- The flare that ends a cornet's bell; 500 a year.
- Datum: the mouth of the bell's stem, a sheet tube of 0.5 mm wall. There it is 47.2 mm outside and 46.1 mm inside, and widens at 16° to the axis.
- The joint is silver-brazed, must be airtight, and must not show outside after buffing. The stem comes as two half shells that need something to centre them.
- The rim is stiffened by a ring of 2.5 mm wire, 114.1 mm across its centre line, lying 38.4 mm in front of the datum.
- The inside must widen smoothly, without a dent or a corner.
- A knock puts 50 N across the rim.
- It should be light; it sits at the far end of an instrument held for hours.

A round, thin shape that only widens suits spinning. It is C260 brass, 0.5 mm like the stem, spun on a mandrel with annealing between stages.

The meridian goes on from the stem's 16° in two arcs, of 68 and 55 mm radius, to 66° at the rim. The edge is then rolled 260° round the wire, after brazing, which makes the rim 117.6 mm across.

At the small end the flare ends square at the datum, 47.2 mm outside and 46.1 mm inside, and is butt-brazed to the stem, flush inside and outside. A spigot inside the stem's mouth would centre the half shells, but with 0.05 mm for braze it would narrow the bore by about 1.1 mm, with a step of nearly 0.6 mm all round at its tip, and the inside must widen smoothly. So flare and half shells are centred on a plug of the bore's shape, coated against braze and drawn out at the front.

The knock bends the joint with 50 x 39 / (π x 23.3²) = 1.14 N per mm of seam. On a butt of 0.5 mm it is 1.14 / 0.5 = 2.3 MPa, little for silver braze.

The model, in FreeCAD:

```python
"""Bell."""

import FreeCAD as App
import Part
from FreeCAD import Vector
from math import cos, radians, sin, sqrt, tan

BORE = 11.6
WALL = 0.5
BELL_X = -33
FLARE_X = 197
BOW_BORES = [BORE, 12, 12.9, 13.1, 14, 17]  # at the tail, at both ends of each bend, and at BELL_X
BELL_TAPER, BELL_CONE = 2, 135  # half angle and length of the straight part
BELL_ARCS = [(1200, 3), (170, 11), (68, 24), (55, 26)]  # radius and angle
RIM_WIRE, RIM_CURL = 2.5, 260


def bell_radius(x):
    """Outside radius of the straight part."""
    return BOW_BORES[-1] / 2 + WALL + (x - BELL_X) * tan(radians(BELL_TAPER))


def arc_point(arc, heading):
    """The (radius, z) where a clockwise arc runs in that heading."""
    x, z, radius = arc[:3]
    return x - radius * sin(radians(heading)), z + radius * cos(radians(heading))


def bell_line(depth):
    """The meridian's arcs at that depth under the outside: centre, radius, first and last heading."""
    heading = 90 - BELL_TAPER
    x = bell_radius(BELL_X) - depth + BELL_CONE * cos(radians(heading))
    z = BELL_X - FLARE_X + BELL_CONE * sin(radians(heading))
    arcs = []
    for radius, angle in BELL_ARCS + [(RIM_WIRE / 2, RIM_CURL)]:
        radius += depth
        centre = x + radius * sin(radians(heading)), z - radius * cos(radians(heading))
        arcs.append((*centre, radius, heading, heading - angle))
        heading -= angle
        x, z = arc_point(arcs[-1], heading)
    return arcs


def bell_point(depth, z):
    """The meridian's (radius, z) at that depth under the outside."""
    arc = next(a for a in bell_line(depth) if arc_point(a, a[4])[1] >= z)
    return arc[0] - sqrt(arc[2] ** 2 - (z - arc[1]) ** 2), z


def middle(arc):
    """The point halfway along an arc."""
    return arc_point(arc, (arc[3] + arc[4]) / 2)


def arc_edge(start, mid, end):
    """The edge through three (radius, z) points."""
    return Part.Arc(*[Vector(x, 0, z) for x, z in (start, mid, end)]).toShape()


def line_edge(start, end):
    """The straight edge between two (radius, z) points."""
    return Part.LineSegment(*[Vector(x, 0, z) for x, z in (start, end)]).toShape()


# The seam lies in the third arc
outside, inside = bell_line(0)[2:], bell_line(WALL)[2:]

# the flare is spun apart and brazed to the stem
edges = []
point = bell_point(0, 0)
for arc in outside:
    end = arc_point(arc, arc[4])
    edges.append(arc_edge(point, middle(arc), end))
    point = end
end = arc_point(inside[-1], inside[-1][4])
edges.append(line_edge(point, end))
point = end
for arc in reversed(inside[1:]):
    end = arc_point(arc, arc[3])
    edges.append(arc_edge(point, middle(arc), end))
    point = end
edges.append(arc_edge(point, middle(inside[0]), bell_point(WALL, 0)))

# Its square end butts on the stem's mouth, so that the bore runs on without a step
edges.append(line_edge(bell_point(WALL, 0), bell_point(0, 0)))
profile = Part.Face(Part.Wire(edges))
bell = profile.revolve(Vector(0, 0, 0), Vector(0, 0, 1), 360)

result = bell
Part.show(result)
```
